A hollow frame runs round the front and both sides of an analyzer to screen its moving arm; this part closes the frame's inner side. The outer skin is a U in plan, 1,090 mm wide and 395 mm from its front face back to the machine's wall. Its folded edges, under the front beam and up the legs, reach 16.8 mm inward, and a flat cap lies on top, 205.8 mm above the feet of the side legs. The front beam and sides begin 132 mm above those feet; only the rear 50 mm of each side runs down as a leg. The moving head comes as near as 20 mm to the left outer face and 20.5 mm to the front one. The frame carries no load but a hand leaning on it. Make 100 a year.

Between the skin's folded edges at 16.8 mm and the head at 20 mm there are 3.2 mm. A 1.2 mm sheet takes the least of that: its inner face lies 18 mm in, which leaves a running gap of 2 mm at the left and 2.5 mm at the front. This is tight, so the frame must be set true.

The liner is one strip of 5052 aluminium with two bends. Three separate sheets would put visible welds at the inner corners. The bends have a 2.4 mm outside radius. Laser cutting gives the stepped lower edge, with 15 mm radii where the legs meet the upper band.

It has no flanges of its own, since the skin's edges at the front and the legs, and the cap above, already meet it. The undersides of the two side beams stay open. The liner is welded to skin and cap, ground flush and coated with them.

The part in CadQuery (millimetres):

```python
"""Canopy liner. The skin's left outer face is at x = 0, its front face at y = -60 and the feet of its legs at z = 256."""

import cadquery as cq

LENGTH = 1090
WALL_Y = 335
SKIN = 1.2
CANOPY_Y = -60
CANOPY_Z = 388
CANOPY_TOP = 463
CANOPY_W = 18
LEG_Y = 285
LEG_Z = 256
LINER_R = 15


def canopy_block(inset, radius):
    """A block from the wall to inset behind the skin's faces, with its front corners rounded."""
    return (
        cq.Workplane("XY", origin=(inset, CANOPY_Y + inset, LEG_Z))
        .box(LENGTH - 2 * inset, WALL_Y - CANOPY_Y - inset, CANOPY_TOP - SKIN - LEG_Z, centered=False)
        .edges("|Z and <Y")
        .fillet(radius)
    )


def canopy_opening(radius):
    return (
        cq.Workplane("YZ", origin=(0, 2 * CANOPY_Y, 0))
        .rect(LEG_Y - 2 * CANOPY_Y, CANOPY_Z, centered=False)
        .extrude(LENGTH)
        .edges(">Y and >Z")
        .fillet(radius)
    )


liner = (
    canopy_block(CANOPY_W - SKIN, 2 * SKIN)
    .cut(canopy_block(CANOPY_W, SKIN))
    .cut(canopy_opening(LINER_R))
)

result = liner
```
